Behind the trays, the robot's rear upright needs a clean inner face. Datum: floor under the centre; x sideways, y rearward, z up.

A steel channel presents its face at y 211, up to z 1,056. Round it a painted skin has its edge at y 212, x ±100, with 58 mm corners at its top, z 1,130. Below z 377 that edge bends forward on a radius of 62; the bottom tray takes over 15 degrees into the bend. From z 507 down the edge also widens: to x ±105 at z 407, ±118 at z 377 and ±131 where that tray takes over.

Screws of 3.5 mm go rearward into the skin at x ±62, z 470, 650, 1,038 and 1,098; at the last, its spacers end at y 211.

Three tray brackets, 148 wide and 2.28 thick, stick out forward, undersides at z 554, 764 and 974, with threaded collars 1.7 deep below. They are fitted first. Their bolt heads stand 5 mm off the channel. Trays end at y 200. Plates knock it. 2,000 a year.

This is a shallow pan that fills the skin's opening: black ABS, injection moulded, 3 mm thick, unpainted because plates would scratch paint.

Its face lies at y 202, which leaves 2 mm to the trays. Inside, that puts the wall 6 mm off the channel, so the bracket bolts clear it by 1 mm. The edges stay 0.5 mm off the skin, since the pan seats on the steel and the skin should not hold it away. Its lower end follows the bend to the bottom tray.

Eight cups reach back to y 211 and take the screws' pull there, six against the channel and the top two against the skin's spacers, so the thin face is not drawn in. Each is a 9 mm well with a 4 mm floor, which sinks the screw's head.

Three slots, 150 by 6.7 mm, let the pan slide on over the brackets with their collars. The main walls meet in 1.5 mm radii inside.

CAD program (CadQuery, mm):

```python
"""Spine liner. Drawn half a turn about z from its place in the robot: x and y are reversed, so its face lies at y = -202."""

import itertools
import math
import cadquery as cq

WALL = 3
SEAM = 0.2  # between two skins
RIM_GAP, END_GAP = 0.5, 0.7  # the black pieces stand so far off the skins, as each seats on the frame; the liners' ends leave room for what stays of their gates
INSIDE_R = WALL / 2
RIM_Y, RIM_Z, BEND_DEG = 212, 315, 89  # the line where yellow meets black runs down each upright and bends into the collar
BEND_R = 62
SPINE = ((-900, 100), (-130, 100), (-70, 101), (-30, 105), (0, 118), (27, 142), (49, 166), (74, 190), (96, 204), (146, 216), (292, 225))  # places along the line, and half the width there
LINER_DEEP, LINER_LEAN, LINER_FOOT = 10, 0.3, 15  # the liners meet the bottom tray so many degrees into the bend
SPINE_TOP, SPINE_R = 1130, 58
TRAY_Z, TRAY_PITCH = 355, 210
TRAY_ZS = [TRAY_Z + k * TRAY_PITCH for k in range(4)]
PLATE_T = 4.76
BRACKET_T = 2.28
COLLAR_H = 1.7
UPRIGHT_X, UPRIGHT_Y = 62, 211  # the line of screws in both uprights, and their faces toward the trays
SKIN_SCREWS = [(x, z) for x in (-UPRIGHT_X, UPRIGHT_X) for z in (470, 650, 1038)]  # sunk in the liners
TOP_SCREWS = [(x, 1098) for x in (-UPRIGHT_X, UPRIGHT_X)]  # in the spine liner's top corners, left open
SKIN_HOLE = 4
LINER_FLOOR = 4
CUP_D = 9  # wells that sink the screw heads
CARRIER_T = PLATE_T
CARRIER_DROP = 4
BRACKET_W = 148
BRACKET_Z = -CARRIER_DROP - CARRIER_T - BRACKET_T  # its underside, from the tray's top


def eased(rows, at):
    """The value of a table at a place between its rows, on a curve that never overshoots them."""
    steps = [b[0] - a[0] for a, b in zip(rows, rows[1:])]
    rates = [(b[1] - a[1]) / h for a, b, h in zip(rows, rows[1:], steps)]
    slopes = [rates[0], *(2 * p * q / (p + q) if p * q > 0 else 0 for p, q in zip(rates, rates[1:])), rates[-1]]
    k = min(max(sum(row[0] <= at for row in rows) - 1, 0), len(steps) - 1)
    t, h = (at - rows[k][0]) / steps[k], steps[k]
    return ((1 + 2 * t) * (1 - t) ** 2 * rows[k][1] + t * (1 - t) ** 2 * h * slopes[k]
            + t * t * (3 - 2 * t) * rows[k + 1][1] + t * t * (t - 1) * h * slopes[k + 1])


def spread(start, end, step):
    count = max(round(abs(end - start) / step), 1)
    return [start + (end - start) * k / count for k in range(count + 1)]


def rounded(w, h, r, z):
    return cq.Sketch().rect(w, h).vertices().fillet(r).moved(cq.Location(cq.Vector(0, 0, z)))


def tapered(w, h, r, rows):
    """A rounded block through rows of (z, inset)."""
    outlines = [rounded(w - 2 * inset, h - 2 * inset, r - inset, z) for z, inset in rows]
    return cq.Workplane("XY").placeSketch(*outlines).loft(ruled=True)


def rim_point(s, off):
    """y and z on the line between yellow and black, s from the top of its bend and off toward the trays."""
    turn = min(max(s / BEND_R, 0), math.radians(BEND_DEG))
    on = s - turn * BEND_R
    return (BEND_R - RIM_Y - (BEND_R - off) * math.cos(turn) + on * math.sin(turn),
            RIM_Z + BEND_R - (BEND_R - off) * math.sin(turn) - on * math.cos(turn))


def into_bend(degrees):
    return BEND_R * math.radians(degrees)


def band_section(s, near, far, wall):
    widening = eased(SPINE, s + 0.5) - eased(SPINE, s - 0.5)
    w = eased(SPINE, s) - wall * math.sqrt(1 + LINER_LEAN**2 + widening**2)
    return [cq.Vector(side * (w - LINER_LEAN * off), *rim_point(s, off)) for side, off in ((-1, near), (1, near), (1, far), (-1, far))]


def band(sections):
    """A loft through sections of four corners: a spline through each corner's places, and straight across from one spline to the next."""
    knots = [0, *itertools.accumulate(math.hypot(b[0].y - a[0].y, b[0].z - a[0].z) for a, b in zip(sections, sections[1:]))]
    rails = [cq.Edge.makeSpline(list(corners), parameters=knots) for corners in zip(*sections)]
    sides = [cq.Face.makeRuledSurface(a, b) for a, b in zip(rails, rails[1:] + rails[:1])]
    ends = [cq.Face.makeFromWires(cq.Wire.makePolygon(sections[k], close=True)) for k in (0, -1)]
    return cq.Workplane(obj=cq.Solid.makeSolid(cq.Shell.makeShell(sides + ends)))


def stations(top, end):
    return spread(RIM_Z + BEND_R - top, -170, 60)[:-1] + spread(-170, end, 18)


def opening(off):
    """The room for the trays across the whole width, as far as the middle of the robot."""
    start, middle, end = [rim_point(into_bend(a), off) for a in (0, BEND_DEG / 2, BEND_DEG)]
    return (
        cq.Workplane("YZ", origin=(-400, 0, 0))
        .moveTo(*start)
        .threePointArc(middle, end)
        .lineTo(0, end[1])
        .lineTo(0, 1400)
        .lineTo(start[0], 1400)
        .close()
        .extrude(800)
    )


def spine_arch(wall, deep):
    """Rounds the top of the spine."""
    rows = [(-off, wall * 1.07 + off * LINER_LEAN) for off in (deep, -deep)]
    return (
        tapered(2 * eased(SPINE, -500) + 0.6, 1200, SPINE_R, rows)
        .rotate((0, 0, 0), (1, 0, 0), 90)
        .translate((0, -RIM_Y, SPINE_TOP - 600))
    )


def spine_corners(wall, deep):
    return (
        cq.Workplane("XY")
        .box(300, 2 * deep - 2, 200, centered=(True, True, False))
        .translate((0, -RIM_Y, SPINE_TOP - SPINE_R - 10))
        .cut(spine_arch(wall, deep))
    )


def spine_liner_body(wall):
    places = stations(SPINE_TOP + 30, into_bend(LINER_FOOT) + 14 + wall)
    sections = [band_section(s, -2 - wall, LINER_DEEP + 3, wall) for s in places]
    return band(sections).cut(opening(LINER_DEEP - wall)).cut(spine_corners(wall, 20))


def inside_corner(edge):
    """Whether an edge lies between the floor of the pan and its sides or top."""
    x, y, z = edge.positionAt(0.5).toTuple()
    bend_y, bend_z = BEND_R - RIM_Y, RIM_Z + BEND_R
    off = y + RIM_Y if z > bend_z else BEND_R - math.hypot(y - bend_y, z - bend_z)
    return abs(off - (LINER_DEEP - WALL)) < 0.01 and (abs(x) > 1 or z > 1100)


def pin(d, length, draft=0.6):
    """A boss from y = 0 up; it is d across at y = 0 and grows by its draft."""
    top = d / 2 + length * math.tan(math.radians(draft))
    return (
        cq.Workplane("XY")
        .polyline([(0, 0), (d / 2, 0), (top, length), (0, length)])
        .close()
        .revolve(360, (0, 0, 0), (0, 1, 0))
    )


def well(d, deep, screw, floor, draft=2):
    """The hollow of a well that sinks a screw's head, with the hole in its floor."""
    top = (d / 2 + deep * math.tan(math.radians(draft)), floor + deep)
    profile = [(0, -0.1), (screw / 2, -0.1), (screw / 2, floor), (d / 2, floor), top, (0, top[1])]
    return cq.Workplane("XY").polyline(profile).close().revolve(360, (0, 0, 0), (0, 1, 0))


# the seam between the liner and the bottom tray
foot = (
    cq.Workplane("XY")
    .box(600, 120, 100, centered=(True, True, False))
    .translate((0, 0, END_GAP - SEAM / 2 - 100))
    .rotate((0, 0, 0), (1, 0, 0), -1)
    .translate((0, *rim_point(into_bend(LINER_FOOT), 0)))
)

pan = (
    spine_liner_body(0)
    .intersect(opening(RIM_GAP).cut(foot))
    .cut(spine_liner_body(WALL))
)
pan = pan.edges().filter(inside_corner).fillet(INSIDE_R)

boss = pin(CUP_D + 4, 7.5, 2)
cup = well(CUP_D, 9, SKIN_HOLE, LINER_FLOOR)
for x, z in SKIN_SCREWS + TOP_SCREWS:
    pan = pan.union(boss.translate((x, -UPRIGHT_Y, z))).cut(cup.translate((x, -UPRIGHT_Y, z)))

# the tray brackets pass
slot = tapered(BRACKET_W + 2, BRACKET_T + 2 * COLLAR_H + 1, 1, [(-4, 0), (1, -0.1)]).rotate((0, 0, 0), (1, 0, 0), -90)
for z in TRAY_ZS[1:]:
    pan = pan.cut(slot.translate((0, LINER_DEEP - RIM_Y, z + BRACKET_Z + BRACKET_T / 2)))

result = pan
```
